A robot's turntable swings ±170°. Beyond that, a steel dog hanging from it must run against something fixed.

Datum: the waist axis and the top face of the fixed ring; angles from straight ahead.
- Ring: 680 mm across. On a 630 mm circle it offers M16 screw places at ±3° and ±15°, and 20 mm dowel holes at ±9°
- Dog: 50 mm round, on a 378 mm radius, reaching down past the ring's top; it must touch when its centre is 9° from straight ahead, on either side
- Buffers to be carried: 40 mm across, 15 mm high, M8 × 10 stud, centred 20 mm above the ring
- Load from the dog, sideways, either way: 32 kN at the drive's peak; about 100 kN in a crash at full speed, when the dog bends and takes up the energy
- Room: a reducer of 265 mm radius inside, the turntable 93 mm above
- One per robot, 150 a year

The dog's position fixes the width of the nose. Its centre is 378 × sin 9° = 59 mm off the middle; less 25 mm for the dog's radius and 15 mm for the buffer, 19 mm remain on each side. So the nose is 38 mm wide.

It overhangs the ring, and from its root to the buffer's middle is 28 mm. In 40 mm plate that gives 32 kN × 28 mm over 9,630 mm³, or 93 MPa, which C45 carries. In a crash it is 291 MPa, just under the 305 MPa at which normalised C45 yields; the whole section gives way only at about 157 kN, so the dog bends first. The thickness also centres the buffers at 20 mm.

Behind the nose the block widens to about 200 mm, to take in all four screws and both dowels. The dowels carry the blow: each sees about 26 kN, because the load acts outside their line. In a crash that becomes 81 kN, or 258 MPa of shear, which a hardened dowel bears. The screws hold the block down.

I cut the outline by plasma, then drill and tap in a jig. Plasma leaves a hard skin on C45, so the nose's two flanks are cut 2 mm proud and milled to size before their M8 holes are drilled. The dowel holes are reamed together with the ring's, so that they match. Tumbling removes the burrs.

The part in CadQuery (millimetres):

```python
"""Stop block. Two dowels take the dog's blow into the ring, and four screws go through the ring into the pedestal."""

import math
import cadquery as cq


def polar(radius, angle):
    return radius * math.cos(math.radians(angle)), radius * math.sin(math.radians(angle))


WAIST_RANGE = (-170, 170)
OVERRUN = 1
PRESS = 0.03
PITCH = {3: 0.5, 4: 0.7, 5: 0.8, 6: 1, 8: 1.25, 10: 1.5, 12: 1.75, 16: 2, 20: 2.5}
TAP_DRILL = {3: 2.5, 4: 3.3, 5: 4.2, 6: 5, 8: 6.8, 10: 8.5, 12: 10.2, 16: 14, 20: 17.5}
CLEARANCE = {3: 3.4, 4: 4.5, 5: 5.5, 6: 6.6, 8: 9, 10: 11, 12: 13.5, 16: 17.5, 20: 22}
BUFFER = (40, 15)
RING_CIRCLE = 630
DOG_RADIUS = 378
DOG_D = 50
STOP_HALF = round(DOG_RADIUS * math.sin(math.radians(180 - WAIST_RANGE[1] - OVERRUN)) - DOG_D / 2 - BUFFER[1])
STOP_BLOCK = [(272, -98, 8), (330, -104, 10), (346, -STOP_HALF, 6), (398, -STOP_HALF, 4), (398, STOP_HALF, 4), (346, STOP_HALF, 6), (330, 104, 10), (272, 98, 8)]
STOP_THICK, STOP_SCREWS, STOP_DOWELS = 40, (-15, -3, 3, 15), (-9, 9)  # angles on the ring's bolt circle
SHEAR_DOWEL = (20, 60)


def tapped(at, screw, length, point=0.3):
    """The cutter of a tapped hole that goes in along -y; threads are plain at their major diameter."""
    r, drill_r = screw / 2, TAP_DRILL[screw] / 2
    depth = length + math.ceil(3 * PITCH[screw])
    return (
        cq.Workplane("XY", origin=at)
        .polyline([(0, 1), (r, 1), (r, -length), (drill_r, -length), (drill_r, -depth), (0, -depth - point * TAP_DRILL[screw])])
        .close()
        .revolve(360, (0, 0, 0), (0, 1, 0))
    )


def on_ring(angles):
    return [polar(RING_CIRCLE / 2, angle) for angle in angles]


block = cq.Workplane("XY").polyline([(u, v) for u, v, r in STOP_BLOCK]).close().extrude(STOP_THICK)
for u, v, r in STOP_BLOCK:
    block = block.edges(cq.selectors.NearestToPointSelector((u, v, STOP_THICK / 2))).fillet(r)

block = (
    block.faces(">Z").workplane(origin=(0, 0, 0))
    .pushPoints(on_ring(STOP_SCREWS)).hole(CLEARANCE[16])
    .faces(">Z").workplane(origin=(0, 0, 0))
    .pushPoints(on_ring(STOP_DOWELS)).hole(SHEAR_DOWEL[0] - PRESS)
)

buffer_hole = tapped((DOG_RADIUS - 4, STOP_HALF, STOP_THICK / 2), 8, 12)
result = block.cut(buffer_hole).cut(buffer_hole.mirror("XZ"))
```
